This carrier holds a mower's blade motor and moves up and down with it by 20 mm each way from mid-travel. The motor is 57 mm across and 66 mm long and stands on its mounting face, which is the datum. That face has a 25 mm pilot, 2 mm high, and four M4 threads on a 38 mm circle. Below it spins a hub, whose 20 mm neck rises to 5 mm under the datum and whose 42 mm flange rises to 20 mm under it; the blade's top lies 26 mm under the datum. The carrier slides in a greased 70 mm bore of glass-filled nylon that runs from 10 to 46 mm above the datum at mid-travel. Just below the bore, from 4.5 to 9 mm above the datum, a greased O-ring seals on the carrier's outside and keeps the room above dry. Beside the bore, 72 mm from the axis, stands an M8 lead screw, with an 8 mm guide rod 20 mm to either side. The fixed stops there lie 48.5 and 100.5 mm above the datum. The motor gives off about 15 W, and grass must be kept off its shaft. One per mower, 3,000 a year.

Heat, a sliding fit and a threaded ear in one piece point to aluminium. At 3,000 a year die casting in A380 forms the rooms and ribs, and the slide, the thread, the rod holes and the O-ring's straight-walled groove are machined.

The cup is 102 mm high. Its outside is turned to 69.9 mm for the lower 89.5 mm, enough to fill the guide at both ends of travel; above that it stays as cast. The motor stands on a 3.5 mm floor with a groove for an O-ring, and its heat flows through that floor into the skirt below. The skirt surrounds the hub and ends 4.5 mm above the blade, which keeps grass off the shaft and puts the metal in the blade's draught.

The ear's bosses are 12 mm high, which with 40 mm of travel fills the 52 mm between the stops. The rod holes are 8.5 mm, so the rods only stop rotation and don't fight the bore. The screw pushes 72 mm off the axis of a bore 36 mm long, so the cup would jam at a friction of 36 / (2 x 72) = 0.25. Dry aluminium on nylon can reach that, so the bore must stay greased, which keeps it near 0.1.

CAD program (CadQuery, mm):

```python
"""Motor cup. Die cast. It leads the motor's heat from its face to the skirt, which stands in the blade's draught.
z = 0 is the skirt's lower end, so the datum, the motor's mounting face, lies at z = 21.5. The ear points to +x."""

import math
import cadquery as cq

SIDES = (1, -1)
CUP_R = 35
CUP_H = 102
CUP_FLOOR = 21.5
CUP_FLOOR_T = 3.5
CUP_EAR = 12
CUP_PLAY, CUP_TURNED, CUP_MOUTH, CUP_STOCK, CUP_DRAFT, CUP_ROOM_R = 0.1, 89.5, (0.7, 2), 0.3, 0.65, 31  # it is turned so far up from its skirt
SPINDLE_PCD = 38
MOTOR_RING = 48
MOTOR_GROOVE = 1.15
LEAD_R = 72
ROD_D = 8
ROD_PLAY = 0.5
ROD_Y = 20


def tan(degrees):
    return math.tan(math.radians(degrees))


def polar(r, degrees):
    return r * math.cos(math.radians(degrees)), r * math.sin(math.radians(degrees))


def peg(at, d, tip, root, draft):
    """A boss or core pin along z: d across at its tip, wider toward its root."""
    h = abs(root - tip)
    cone = cq.Solid.makeCone(d / 2, d / 2 + h * tan(draft), h, cq.Vector(at[0], at[1], tip), cq.Vector(0, 0, root - tip))
    return cq.Workplane(obj=cone)


def rib(a, b, t, tip, root, draft):
    """A rib from a to b in plan, t thick at its tip."""
    along = (b[0] - a[0], b[1] - a[1], 0)
    length = math.hypot(*along)
    more = 2 * (root - tip) * tan(draft)
    plane = cq.Plane(((a[0] + b[0]) / 2, (a[1] + b[1]) / 2, tip), along, (0, 0, 1))
    return cq.Workplane(plane).rect(length, t).workplane(offset=root - tip).rect(length + more, t + more).loft(ruled=True)


def turned(*corners):
    """A body of revolution about z from its (r, z) corners."""
    return cq.Workplane("XZ").polyline(corners).close().revolve(360, (0, 0), (0, 1))


SPINDLE_SCREWS = [polar(SPINDLE_PCD / 2, 45 + 90 * k) for k in range(4)]


def ear_outline(z):
    """The cup's ear, along x."""
    x, y, r = LEAD_R + 9, ROD_Y + 7.5, 7
    return (
        cq.Workplane("XY", origin=(0, 0, z))
        .moveTo(25, -17)
        .lineTo(LEAD_R - 3, -y)
        .lineTo(x - r, -y)
        .tangentArcPoint((x, r - y), relative=False)
        .lineTo(x, y - r)
        .tangentArcPoint((x - r, y), relative=False)
        .lineTo(LEAD_R - 3, y)
        .lineTo(25, 17)
        .close()
        .val()
    )


CUP_HOLES = [((LEAD_R, 0), 8), *(((LEAD_R, sy * ROD_Y), ROD_D + ROD_PLAY) for sy in SIDES)]  # tapped M8, and drilled for the rods


def cup_as_cast(z):
    return CUP_R + CUP_STOCK + z * tan(CUP_DRAFT)


def make_ring(bore, d, h):
    """A plain ring, which cuts the O-ring's groove."""
    return turned((bore / 2, 0), (d / 2, 0), (d / 2, h), (bore / 2, h))


r, under, ceiling = CUP_R - CUP_PLAY / 2, CUP_H - CUP_EAR, CUP_FLOOR - CUP_FLOOR_T

ear_top = ear_outline(CUP_H)
ear_bottom = ear_outline(CUP_H - 3).offset2D(-3 * tan(3), "intersection")[0]
cup = cq.Workplane(obj=cq.Solid.makeLoft([ear_top, ear_bottom]))
for at, _ in CUP_HOLES:
    cup = cup.union(peg(at, 13.5, under, CUP_H - 1, 1.5))
for y, end in ((0, 0), (14, ROD_Y - 1), (-14, 1 - ROD_Y)):
    cup = cup.union(rib((30, y), (LEAD_R - 5, end), 2, under + 1, CUP_H - 1, 3))
for sy in SIDES:
    cup = cup.union(rib((LEAD_R, sy * 5.5), (LEAD_R, sy * (ROD_Y - 5.5)), 2, under + 1, CUP_H - 1, 3))
cup = cup.union(turned((0, 0), (r - CUP_MOUTH[0], 0), (r, CUP_MOUTH[1]), (r, CUP_TURNED), (cup_as_cast(CUP_TURNED), CUP_TURNED), (cup_as_cast(CUP_H), CUP_H), (0, CUP_H)))

# the skirt round the hub, and the motor's room
cup = cup.cut(peg((0, 0), 2 * CUP_ROOM_R, ceiling, -1, 2.5).faces(">Z").edges().fillet(1.5))
cup = cup.cut(peg((0, 0), 2 * CUP_ROOM_R, CUP_FLOOR, CUP_H + 1, 1.2).faces("<Z").edges().fillet(1.5))

cup = cup.cut(make_ring(MOTOR_RING - 0.4, MOTOR_RING + 3.8, 2).translate((0, 0, CUP_FLOOR - MOTOR_GROOVE)))
cup = cup.cut(peg((0, 0), 25.1, ceiling, CUP_FLOOR + 1, 5))
for at in SPINDLE_SCREWS:
    cup = cup.cut(peg(at, 4.3, ceiling, CUP_FLOOR + 1, 5))

from_below = cq.Workplane(cq.Plane((0, 0, under), (1, 0, 0), (0, 0, -1)))
for at, d in CUP_HOLES:
    cup = cup.copyWorkplane(from_below).pushPoints([at]).cskHole(d, d + 1, 90)

result = cup
```
